Students raise and lower a small teaching arm by turning an upright screw with their fingers. Design the wheel they hold; 200 a year.

The shaft is 7.92 mm in diameter before a thin plating. Measured up from the mouth of the fixed barrel below, it has a radial hole at 9.5 mm, 2.6 mm in diameter and 2.5 mm deep, facing the rear, for driving it. The barrel below is 15 mm in diameter. A 20 mm barrel above comes down to 26.5 mm at the lowest setting. The column's face is 55 mm from the shaft's axis, and fingers must pass between.

Normal turning takes 0.1 N m. Someone will sooner or later twist it against the end stop with 1 N m, and it must not slip on the shaft. It has to come off again for service. It is handled daily in a classroom.

At 0.1 N m, a wheel 31 mm in diameter needs 0.1/0.0155 = 6.5 N at the rim, easy for two fingers, so the rim stays plain. It leaves 39.5 mm to the column for the hand.

The wheel is 7 mm thick and centred on the shaft's hole. That puts it 6 mm above the lower barrel and 13.5 mm below the upper one at its lowest.

Brass turns cleanly, takes a thread and can be polished. The bore is reamed to 8 mm, so it slides over the plated shaft.

One M4 hole is tapped from the rim to the bore. A screw with a 2.5 mm dog enters the shaft's hole and drives by shape: at 1 N m the dog, engaged about 3 mm from the axis, carries 1,000/3 = 330 N, or about 70 MPa in shear. A plain-ended screw would rely on friction and mark the shaft. The screw sits well below the rim, where fingers do not meet it. The edges of the rim and the bore are chamfered by 0.3 mm. The mouth of the tapped hole would be left sharp by these, on the very rim that fingers hold, so it is countersunk at 90° to 5 mm in diameter.

CAD program (FreeCAD, mm):

```python
"""Thumbwheel. A dog screw from the rear of the rim (+y) keys it to the shaft. Its underside is z = 0, 6 mm above the lower barrel's mouth."""

import FreeCAD as App
import Part
from FreeCAD import Vector

M4 = 4
M8 = 8
EDGE = 0.3  # broken edges and lead-ins
WHEEL_D = 31
WHEEL_T = 7
SINK_D = 5  # breaks the tapped hole's mouth, where fingers hold the rim
REAR = Vector(0, 1, 0)

wheel = Part.makeCylinder(WHEEL_D / 2, WHEEL_T)
wheel = wheel.cut(Part.makeCylinder(M8 / 2, WHEEL_T))
wheel = wheel.makeChamfer(EDGE, [e for e in wheel.Edges if isinstance(e.Curve, Part.Circle)])
screw_hole = Part.makeCylinder(M4 / 2, WHEEL_D, Vector(0, 0, WHEEL_T / 2), REAR)
wheel = wheel.cut(screw_hole)
sink = Part.makeCone(0, SINK_D, SINK_D, Vector(0, (WHEEL_D - SINK_D) / 2, WHEEL_T / 2), REAR)
wheel = wheel.cut(sink)  # 90 degrees; it runs out past the rim

result = wheel
Part.show(result)
```
